The rear wall of a dark optical housing carries a camera and a filter wheel's motor. Heights are from the deck it stands on; depths are inwards from the housing's open end.

- Housing: 1.5 mm sheet, 135 mm wide and 191.5 mm high inside, open at this end.
- Light passes at height 143 in a 24 mm beam.
- Wheel: 128 mm in diameter, centred at height 95. Its web's back is 11 mm deep, and a 1.5 mm thick rim at its edge reaches back to a depth of 5.5 mm.
- Motor, outside: 22 mm pilot, four M3 threads on a 31 mm square.
- Camera bracket, outside: 0.7 kg with the camera, M4 screws 48 mm either side of the beam and 15 mm above and below it.
- Wheel sensor: M8 x 1, at height 47.
- No stray light may reach the camera past the wheel or the wall's edges.
- 500 a year.

Stray light decides the shape. The wall is a 10 mm plate, of which 8 mm enters the housing. The outer 2 mm is wider and laps the sheet's ends at the sides and top, so light has no straight way in there.

A ring groove, 3 mm wide and 3 mm deep, receives the wheel's rim. The rim enters it by 2.5 mm, with 0.5 mm free at the bottom and 0.75 mm at each side. Light round the wheel must turn twice to pass.

The plate's thickness also gives depth for threads: M4 for the camera bracket, M8 x 1 for the sensor, and M3 in the side edges for the housing's screws. Those edge threads are at heights 30 and 170, clear of the groove. A 22.1 mm hole centres the motor 48 mm below the 24 mm light opening.

I mill it from 6061 plate, because the groove, bores and step need one common zero, and anodise it black.

The model, in build123d:

```python
"""Bulkhead. Lies on z = 0 with its inner face up; y is the height above the deck. Its rim laps the housing's end."""

from build123d import *

SHEET = 1.5
MOTOR_PITCH = 31
MOTOR_PILOT = 22
PILOT_SEAT = MOTOR_PILOT + 0.1
AXIS = 143
BOX_HALF = 69
BOX_H = 193
BULKHEAD_Y = 152
BULKHEAD_T = 10
BULKHEAD_ROWS = (30, 170)
BULKHEAD_THREAD = (3, 8)
VIEW_D = 24
BULKHEAD_HALF = BOX_HALF - SHEET - 0.15
BULKHEAD_LAP = 2
WHEEL_D = 128
FILTER_R = 48
WHEEL_RIM, TRAP = (1.5, 5.5), (3, 3)  # the wheel's rim runs in a groove of the bulkhead, as a light trap
CAMERA_FEET = [(x, y) for x in (-48, 48) for y in (-15, 15)]
X = Vector(1, 0, 0)
Y = Vector(0, 1, 0)
UP = (Align.CENTER, Align.CENTER, Align.MIN)
CUT = Mode.SUBTRACT
THREAD = {3: 0.5, 4: 0.7, 5: 0.8, 6: 1, 8: 1}
CLEAR = {3: 3.4, 4: 4.5, 5: 5.5, 6: 6.6}


def square(pitch, x=0, y=0):
    return [(x + a * pitch / 2, y + b * pitch / 2) for a in (-1, 1) for b in (-1, 1)]


def pins(plane, points, d, depth):
    """Cutters for holes that go down from plane."""
    return [Solid.make_cylinder(d / 2, depth, Plane(plane.from_local_coords(p), z_dir=-plane.z_dir)) for p in points]


def tapped(plane, points, d, depth):
    """Cutters for blind threads, drilled three pitches deeper."""
    return pins(plane, points, d, depth) + pins(plane, points, d - THREAD[d], depth + 3 * THREAD[d])


def turned(*steps, bore=0, chamfer_by=0, z=0):
    """A stepped round piece that stands on z, from (diameter, length) pairs."""
    with BuildPart(mode=Mode.PRIVATE) as piece:
        for d, length in steps:
            with Locations((0, 0, z)):
                Cylinder(d / 2, length, align=UP)
            z += length
        if chamfer_by:
            rims = piece.edges().filter_by(GeomType.CIRCLE).sort_by(Axis.Z)
            chamfer([rims[0], rims[-1]], chamfer_by)
        if bore:
            Hole(bore / 2)
    return piece.part


BOX_REAR = BULKHEAD_Y + BULKHEAD_T - BULKHEAD_LAP
BULKHEAD_BACK, BULKHEAD_MID = BOX_REAR + BULKHEAD_LAP, (BULKHEAD_Y + BOX_REAR) / 2

top, hub = Plane.XY.offset(BULKHEAD_T), (0, AXIS - FILTER_R)
with BuildPart() as plate:
    for half, height, t in ((BOX_HALF, BOX_H, BULKHEAD_LAP), (BULKHEAD_HALF, BOX_H - SHEET - 0.3, BULKHEAD_T)):
        with BuildSketch() as outline:
            Rectangle(2 * half, height, align=UP[1:])
            fillet(outline.vertices().group_by(Axis.Y)[-1], 2)
        extrude(amount=t)
    for points, d in (([(0, AXIS)], VIEW_D), ([hub], PILOT_SEAT), ([(0, AXIS - 2 * FILTER_R)], 8), (square(MOTOR_PITCH, *hub), CLEAR[3]), ([(x, AXIS + y) for x, y in CAMERA_FEET], 4)):
        add(pins(top, points, d, BULKHEAD_T), mode=CUT)
    add(Pos(hub) * turned((WHEEL_D - WHEEL_RIM[0] + TRAP[0], TRAP[1]), bore=WHEEL_D - WHEEL_RIM[0] - TRAP[0], z=BULKHEAD_T - TRAP[1]), mode=CUT)
    for side in (-1, 1):
        edge = Plane((side * BULKHEAD_HALF, 0, BULKHEAD_BACK - BULKHEAD_MID), Y, side * X)
        add(tapped(edge, [(z, 0) for z in BULKHEAD_ROWS], *BULKHEAD_THREAD), mode=CUT)

result = plate.part
```
